Two upright walls run lengthwise through a warehouse robot's welded steel chassis and form the sides of its battery bay. Design one. Lengths count from its middle, heights from the floor plate it is welded to.
- Its inner face is fixed, 1 mm from the battery. A wheel motor ends 10 mm outside that face.
- Cross walls, 4 mm thick, stand with their inner faces at 250 mm each way. Their slots pass over anything up to 62 mm high.
- Beyond them, from 254 to 452 mm, a caster shelf lies at 62 mm and is welded on. The caster beneath may push it up with 1.5 kN.
- At one end an 8 mm plate, 62 mm high at its sides, is welded to the inner face at 422 to 430 mm.
- A cover plate lies at 160 mm; panel flanges start at 453 mm.
- Half of the 28 kg battery hangs on each wall.
- 300 a year.

The motor leaves 10 mm beside the bay, so the wall is a flat plate. I take 4 mm S235, laser-cut, which welds to the rest of the chassis and needs no folding.

The neighbours give the outline its steps. For 250 mm each way it stands 156 mm high, 4 mm short of the cover plate. Beyond that it drops to 62 mm, so that the cross walls slip over it and the caster shelves rest on its edge. It ends at 445 mm, past the welded end plate and clear of the panel flanges.

A caster pushes its shelf up, so the weld along about 191 mm of edge pulls on the wall: 1500 / (191 × 4) = 2 MPa on average. Even if all of it pulled at the wall's very end, 195 mm beyond the step, it would bend the 62 mm high part with 293 N m: 114 MPa, about half the yield strength of S235. Half the battery over 500 mm bends the wall with 17 N m, a few MPa even at a window. So there is metal to spare, and three windows of 100 × 80 with R20 corners take out 0.7 kg.

The part in build123d (millimetres):

```python
"""Long wall, drawn lying flat: X runs along it from its middle, Y is the height over the floor plate, Z goes outward from its inner face.

FLOOR_TOP, SHELL_TOP and SHELF_Z are heights over the ground.
"""

import math
from build123d import *

FLOOR_TOP = 40
SHELL_TOP = 200
WALL_T = 4
BAY_Y = 250
WALL_END = 445
SHELF_Z = 102


def outline(points):
    """A face inside the corners (x, y) or (x, y, radius)."""
    edges, ends = [], []
    for k, p in enumerate(points):
        a, b, c = (Vector(*q[:2]) for q in (points[k - 1], p, points[(k + 1) % len(points)]))
        u, v, r = (a - b).normalized(), (c - b).normalized(), p[2] if len(p) > 2 else 0
        half = math.radians(u.get_angle(v)) / 2
        ends.append((b + u * (r / math.tan(half)), b + v * (r / math.tan(half))))
        if r:
            edges.append(Edge.make_three_point_arc(ends[-1][0], b + (u + v).normalized() * (r / math.sin(half) - r), ends[-1][1]))
    edges += [Edge.make_line(p[1], q[0]) for p, q in zip(ends, ends[1:] + ends[:1]) if (p[1] - q[0]).length > 1e-6]
    face = Face(Wire(edges))
    return face if face.normal_at().Z > 0 else -face


low, high = SHELF_Z - FLOOR_TOP, SHELL_TOP - FLOOR_TOP - 4
with BuildPart() as wall:
    with BuildSketch():
        add(outline([(-WALL_END, 0), (WALL_END, 0), (WALL_END, low), (BAY_Y, low), (BAY_Y, high), (-BAY_Y, high), (-BAY_Y, low), (-WALL_END, low)]))
        with Locations((-150, high / 2), (0, high / 2), (150, high / 2)):
            RectangleRounded(100, 80, 20, mode=Mode.SUBTRACT)
    extrude(amount=WALL_T)

result = wall.part
```
